The crank carries a force-sensing handle round a shaft that lies 76 mm above a bench. Users want at least 190 mm from shaft to handle axis, and must be able to shorten that by 30 mm or more, in steps of 15 mm at most. Its tail may never touch the bench.

At the shaft, behind the crank, is a 31 mm square hub with four M4 threads on a 21 mm square. At the handle, in front, sits a 45 mm round adapter: pilot 10 mm, 2 mm long, on the handle's axis; three M4 threads on a 34 mm circle, at 60, 180 and 300 degrees from the outward direction; a 3 mm dowel at 90 degrees, 10 mm out, which stands out by 4 mm.

Two 2.4 mm leads with small plugs come from the handle's front side and must run behind the crank to the shaft. A hand may pull 45 N in any direction, 78 mm in front. The motor lifts the crank's weight all day. Two a year.

The motor pays for every gram here, and the outline is flat, so I mill the crank from 10 mm 6061-T6 plate.

Reach is 210 mm. Two rows of 13 holes stand 21 mm apart, at a pitch of 10.5 mm, half the hub's square. The first seven of each row, counted from the tail, are countersunk for M4, and among these any shift by one pitch lands on four holes again. Four steps bring the reach to 168 mm, and the rounded tail then sweeps 68 mm, inside the 76 mm to the bench. At a fifth step the tail would sweep 78 mm and strike the bench. The last six holes of each row, from 63 mm outward, are therefore plain 3.4 mm holes, which pass a tie but no M4 screw.

The worst load is a slanting pull. At the hub's outer screws it makes 45 N × 216 mm = 9.7 N m, and between two countersinks, 26 × 10 mm of metal, that gives 23 MPa. Deflection is about 0.5 mm.

The crank is 45 mm wide and ends in a half circle, to match the adapter. Its three screws are countersunk from behind. The dowel hole is blind, so the pin can't fall out. A 7 mm hole at 165 mm takes the leads to the back, and spare holes take their ties.

The part in CadQuery (millimetres):

```python
"""Crank."""

import cadquery as cq

CLEAR = {3: 3.4, 4: 4.5, 5: 5.5}
SINK = {3: 6.9, 4: 9.6, 5: 11.4}  # countersinks for ISO 10642
LEAD_IN = 0.5  # chamfer at the mouth of the pilot's bore
DOWEL_SLIP_D = 3.1
REACH = 210
CRANK_W, CRANK_T = 45, 10
CRANK_TAIL, CRANK_R = 25, 12
HOLE_PITCH, HOLE_COUNT = 10.5, 13
SCREW_COUNT = 7  # of each row, for four steps: at a fifth the tail would strike the bench
HUB_SQUARE = 2 * HOLE_PITCH
CRANK_HOLES = [((i - 1) * HOLE_PITCH, s * HUB_SQUARE / 2) for s in (1, -1) for i in range(SCREW_COUNT)]
CRANK_TIE_HOLES = [((i - 1) * HOLE_PITCH, s * HUB_SQUARE / 2) for s in (1, -1) for i in range(SCREW_COUNT, HOLE_COUNT)]
LEAD_HOLE_D, LEAD_HOLE_X = 7, 165
PILOT_D = 10
ADAPTER_PCD, BASE_PIN_R = 34, 10
CRANK_SCREWS = 60
BASE_PIN = 90
PIN_DEEP = 4.5

crank = (
    cq.Workplane("XY")
    .moveTo(REACH, -CRANK_W / 2)
    .threePointArc((REACH + CRANK_W / 2, 0), (REACH, CRANK_W / 2))
    .lineTo(-CRANK_TAIL, CRANK_W / 2)
    .lineTo(-CRANK_TAIL, -CRANK_W / 2)
    .close()
    .extrude(-CRANK_T)
    .edges("|Z and <X")
    .fillet(CRANK_R)
)

crank = (
    crank.faces(">Z")
    .workplane(origin=(0, 0, 0))
    .pushPoints(CRANK_HOLES)
    .cskHole(CLEAR[4], SINK[4], 90)
    .pushPoints(CRANK_TIE_HOLES)  # too narrow for the hub's M4 screws
    .hole(CLEAR[3])
    .pushPoints([(LEAD_HOLE_X, 0)])
    .hole(LEAD_HOLE_D)
)

# pilot and dowel of the adapter
crank = (
    crank.faces(">Z")
    .workplane(origin=(REACH, 0, 0))
    .pushPoints([(0, 0)])
    .cskHole(PILOT_D, PILOT_D + 2 * LEAD_IN, 90)
    .polarArray(BASE_PIN_R, BASE_PIN, 360, 1)
    .hole(DOWEL_SLIP_D, PIN_DEEP)
)

# screws of the adapter, sunk from below
crank = (
    crank.faces("<Z")
    .workplane(origin=(REACH, 0, -CRANK_T))
    .polarArray(ADAPTER_PCD / 2, CRANK_SCREWS, 360, 3)
    .cskHole(CLEAR[4], SINK[4], 90)
)

result = crank
```
